A motor's front bearing, 35 mm outside, has to be kept from moving rearward under 74 N of shaft thrust. It stands 0.15 mm proud of the aluminium boss round it, which has three M2.5 threads on a 41.6 mm circle. The part may touch only the bearing's outer ring, so it must stay outside a 30 mm circle. The part is fitted from the rear, after the rotor, and must pass over the rotor's 30.2 mm outside. A 53 mm bore surrounds it, and winding insulation begins 3 mm behind the bearing's face; screw heads 1.4 mm high must fit in that space too. The air inside is dry and reaches about 100 °C. The yearly need is 50,000.

With 3 mm of depth and 1.4 mm of it taken by screw heads, a flat ring is the simplest answer. Stamped from 1.5 mm S355 and zinc-plated, it leaves 0.1 mm in front of the insulation.

The bore is 31.5 mm. It overlaps the bearing's outer ring by 1.75 mm all round and stays clear of the 30 mm limit. It passes over the rotor with 0.65 mm to spare all round. The outside is 48.6 mm, which leaves 2 mm of steel beyond each 2.9 mm screw hole and 2.2 mm to the surrounding bore.

Thrust puts only 74 / 3 = 25 N on each screw. The bearing's 0.15 mm makes the ring bear on it first, so the screws clamp the bearing before the ring can reach the boss.

The model, in FreeCAD:

```python
"""Bearing retainer."""

from math import cos, radians, sin

import FreeCAD as App
import Part
from FreeCAD import Vector

M25_CLEAR = 2.9
RETAINER_D = 48.6
RETAINER_BORE = 31.5
RETAINER_T = 1.5
RETAINER_PCD = 41.6


def turned(point, angle):
    a = radians(angle)
    return (point[0] * cos(a) - point[1] * sin(a), point[0] * sin(a) + point[1] * cos(a))


def pattern(point, count):
    return [turned(point, k * 360 / count) for k in range(count)]


RETAINER_SPOTS = pattern((RETAINER_PCD / 2, 0), 3)

part = Part.makeCylinder(RETAINER_D / 2, RETAINER_T)
holes = [Part.makeCylinder(RETAINER_BORE / 2, RETAINER_T + 2, Vector(0, 0, -1))]
for x, y in RETAINER_SPOTS:
    holes.append(Part.makeCylinder(M25_CLEAR / 2, RETAINER_T + 2, Vector(x, y, -1)))

result = part.cut(holes)
Part.show(result)
```
